Warm air leaves a small fan upward, but must leave the product through its back. This part turns it, and carries a circuit board on top; 3,000 a year.

Datum: the fan's axis at the part's underside; y to the rear, z up, in mm.
- Fan outlet 38 across, sealed by a foam gasket with a web 3 wide.
- Rear panel: a collar 71 wide, from z 0 to 45, meets it at y 46.45. Bosses for 2.2 screws at (±25, −3.5) and (±25, 48.5), driven from the front.
- Circuit board, 62 x 38, underside at z 49.2: 2.2 tapping screws at (±18, 16.5), and support near (±15, 35.5).
- Speaker housings stand at y −24.
- Flow 1.7 litres a second, up to 50 °C, with little resistance.

The fan is weak, so the passage must turn the air gently and never narrow. The duct's top front corner is rounded by 32 mm, and its width grows from 45 mm at the front wall to 71 mm at the panel. At the mouth the passage is about 68 x 42 mm, so the air moves at only 0.6 m/s.

PC-ABS suits 50 °C. It is moulded with 1.5 mm walls, and a slide draws the passage out through the mouth, so it comes in one piece with no joint to leak.

The front wall stands 22 mm from the axis, just enough for the gasket's web, and stays 2 mm off the speaker housings.

Four ears at the mouth take the panel's screws. On the roof, two bosses hold the circuit board, and two plain posts support its rear, so that pushing in a plug doesn't rock it.

CAD program (CadQuery, mm):

```python
"""Air duct. The fan's axis meets its underside at the origin."""

import math
import cadquery as cq

EDGE, GAP = 114.3, 3
HALF = EDGE / 2
WALL = 2
DRAFT = 1
FINE_DRAFT = 0.5
BOSS_D, PILOT, SCREW_HOLE, SCREW_L = 4.6, 1.75, 2.5, 6.5  # for tapping screws of 2.2
SQUEEZE = 0.68  # what is left of a foam gasket's thickness
GASKET_WEB = 3
FAN_GASKET_T = 3
EAR_D, EAR_OUT = 6.4, 3.5  # screw ears
PANEL_Y = HALF - 2.2  # its outer face
CARRIER = (100, 79, 1.6)
CARRIER_Z = GAP + 12
CARRIER_TOP = CARRIER_Z + CARRIER[2]
FAN_Y = 1.5  # the middle of processor, heat sink and fan
MODULE = (69.6, 45, 1.2)
MODULE_Z = CARRIER_TOP + 6.6
CHIP_H = 1.8
THERMAL_PAD_T = 0.5
SINK_Z = MODULE_Z + MODULE[2] + CHIP_H + 0.8 * THERMAL_PAD_T
SINK_BASE = 3.6
FIN_H = 16.5
FAN_SUNK = 3
FAN_H = 10
FAN_BORE = 38
FAN_Z = SINK_Z + SINK_BASE + FIN_H - FAN_SUNK
DUCT_Z = FAN_Z + FAN_H + SQUEEZE * FAN_GASKET_T
DUCT_WALL, DUCT_NOSE_W, DUCT_MOUTH_W, DUCT_H, DUCT_BEND, DUCT_R, DUCT_FLOOR_DRAFT = 1.5, 45, 71, 45, 32, 4, 0.6
COLLAR_H = 5  # on the rear panel
DUCT_NOSE, DUCT_MOUTH = -FAN_BORE / 2 - GASKET_WEB, PANEL_Y - WALL - COLLAR_H - FAN_Y
DUCT_FLARE = (DUCT_MOUTH_W - DUCT_NOSE_W) / 2 / (DUCT_MOUTH - DUCT_NOSE)
DUCT_EARS = [(x, z) for x in (-25, 25) for z in (-EAR_OUT, DUCT_H + EAR_OUT)]
AUDIO_Y = 21
AUDIO_Z = DUCT_Z + DUCT_H + 4.2
AUDIO_SCREWS, AUDIO_RESTS = [(-18, -3), (18, -3)], [(-15, 16), (15, 16)]


def slope(degrees):
    return math.tan(math.radians(degrees))


def boss(place, tip_d, height, draft=DRAFT):
    """A drafted boss that stands on a place."""
    return cq.Solid.makeCone(tip_d / 2 + height * slope(draft), tip_d / 2, height, cq.Vector(*place))


def cored_hole(place, direction, mouth_d, depth, draft=DRAFT):
    """The core of a drafted hole, from its mouth at a place inward."""
    return cq.Solid.makeCone(
        mouth_d / 2, mouth_d / 2 - depth * slope(draft), depth, cq.Vector(*place), cq.Vector(*direction)
    )


def duct_body(inset):
    """The duct's outside, or with an inset the passage in it: it turns the air from upward to rearward, and widens."""
    length = DUCT_MOUTH - DUCT_NOSE
    rise = length * slope(DUCT_FLOOR_DRAFT) * bool(inset)
    floor = max(inset - 0.1, 0)
    side = (
        cq.Workplane("YZ")
        .workplane(offset=-DUCT_MOUTH_W)
        .polyline([
            (DUCT_NOSE + inset, floor + rise),
            (DUCT_MOUTH, floor),
            (DUCT_MOUTH, DUCT_H - inset),
            (DUCT_NOSE + inset + DUCT_H * slope(1.5), DUCT_H - inset - length * slope(1.5)),
        ])
        .close()
        .extrude(2 * DUCT_MOUTH_W)
        .edges("|X")
        .edges(">>Y[1]")
        .fillet(DUCT_BEND - inset)
    )
    nose, mouth = DUCT_NOSE_W / 2 - inset - 5 * DUCT_FLARE, DUCT_MOUTH_W / 2 - inset + 5 * DUCT_FLARE
    plan = (
        cq.Workplane("XY")
        .polyline([
            (-nose, DUCT_NOSE - 5),
            (nose, DUCT_NOSE - 5),
            (mouth, DUCT_MOUTH + 5),
            (-mouth, DUCT_MOUTH + 5),
        ])
        .close()
        .extrude(DUCT_H + 1, taper=DRAFT)
    )
    return (
        side.intersect(plan)
        .edges()
        .filter(lambda e: abs(e.Center().x) > 1 and e.Center().z > 3 and e.Center().y < DUCT_MOUTH - 1)
        .fillet(DUCT_R - inset)
    )


def duct_ear():
    """An ear that stands on z = 0, with its back at y = 0."""
    return (
        cq.Workplane("XY")
        .workplane(offset=-0.5)
        .rect(EAR_D + 0.4, 2 * (WALL + (EAR_OUT + 0.5) * slope(DRAFT)))
        .extrude(EAR_OUT + EAR_D / 2 + 0.5, taper=DRAFT)
        .faces(">Z")
        .edges("|Y")
        .fillet(EAR_D / 2 - 0.4)
        .cut(cq.Workplane("XZ").rect(4 * EAR_D, 4 * EAR_D).extrude(-2 * EAR_D))
        .cut(cored_hole((0, 0, EAR_OUT), (0, -1, 0), SCREW_HOLE + 0.1, WALL + 0.2))
    )


outside, passage, ear = duct_body(0), duct_body(DUCT_WALL), duct_ear()
root, seat = DUCT_H - 2, AUDIO_Z - DUCT_Z

duct = outside
for x, z in DUCT_EARS:
    place = cq.Location((x, DUCT_MOUTH, DUCT_H * (z > 0)), (0, 1, 0), 180 * (z < 0))
    duct = duct.union(ear.val().moved(place))
for x, y in AUDIO_SCREWS:
    duct = duct.union(boss((x, AUDIO_Y - FAN_Y + y, root), BOSS_D, seat - root))
for x, y in AUDIO_RESTS:
    duct = duct.union(boss((x, AUDIO_Y - FAN_Y + y, root), WALL, seat - root))
for x, y in AUDIO_SCREWS:
    duct = duct.cut(
        cored_hole((x, AUDIO_Y - FAN_Y + y, seat), (0, 0, -1), PILOT + 0.05, SCREW_L - 1, FINE_DRAFT)
    )

result = duct.cut(passage).cut(cored_hole((0, 0, 0), (0, 0, 1), FAN_BORE, 2 * DUCT_WALL))
```
